- Seals 96 pipette tips against the air nozzles of a pipetting head, all at once.
- Datum: centre of the 12 x 8 grid, 9 mm pitch.
- Nozzles: 4 mm in diameter, standing 4.2 mm down from a flat plate.
- Tips: flat collars, 7 mm outside and 5.2 mm inside, pressed up round the nozzles. They must not be stopped by metal.
- The clamp can spare 430 N for all tips together. Small differences in collar height must not cause leaks.
- Four 5.5 mm pins rise beside the grid at x = ±60, y = ±33 mm.
- It stays on when the head is lifted, and the user peels it off for cleaning.
- 15 to 37 °C, vapour and splashes of samples, 70% ethanol.
- 150 a year, without spares.

With 430 N for 96 tips, each gets less than 4.5 N, so the seal has to be very soft. Silicone of 20 Shore A gives an estimated 1,400 N/mm under all collars, still to be tested. A squeeze of 0.25 mm then takes 1,400 x 0.25 = 350 N.

The mat is 5 mm thick. The nozzles end 0.8 mm inside it, so the collars seat on rubber only.

Rubber hardly changes its volume, so it needs somewhere to go. Between the channels are 77 relief holes of 4 mm. Their edges stay 0.9 mm outside the collars and do not break the seal.

The nozzle holes are 3.6 mm. Stretched over 4 mm nozzles, they seal round them and hold the mat without glue, so it peels off. The outline of 112 x 76 mm passes the pins by 1.25 mm.

All cuts go straight through, so it is laser-cut from sheet, with no mould to pay for at 150 a year.

The model, in FreeCAD:

```python
"""Sealing mat."""

import FreeCAD as App
import Part
from FreeCAD import Vector

CHANNELS = (9, 9, 12, 8)  # ANSI/SLAS 4 grid
MAT_T = 5
MAT_RELIEF = 4
NOZZLE_D = 4


def row(middle, pitch, count):
    return [middle + pitch * (k - (count - 1) / 2) for k in range(count)]


def rod(d, zs, places):
    """A cylinder between two heights at each place."""
    return [Part.makeCylinder(d / 2, zs[1] - zs[0], Vector(x, y, zs[0])) for x, y in places]


def grid():
    return [(x, y) for x in row(0, CHANNELS[0], CHANNELS[2]) for y in row(0, CHANNELS[1], CHANNELS[3])]


mat = Part.makeBox(112, 76, MAT_T, Vector(-56, -38, 0))
mat = mat.makeFillet(3, [e for e in mat.Edges if e.BoundBox.ZLength > MAT_T / 2])
mat = mat.cut(rod(NOZZLE_D - 0.4, (0, MAT_T), grid()))
mat = mat.cut(rod(MAT_RELIEF, (0, MAT_T), [(x, y) for x in row(0, CHANNELS[0], CHANNELS[2] - 1) for y in row(0, CHANNELS[1], CHANNELS[3] - 1)]))

result = mat
Part.show(result)
```
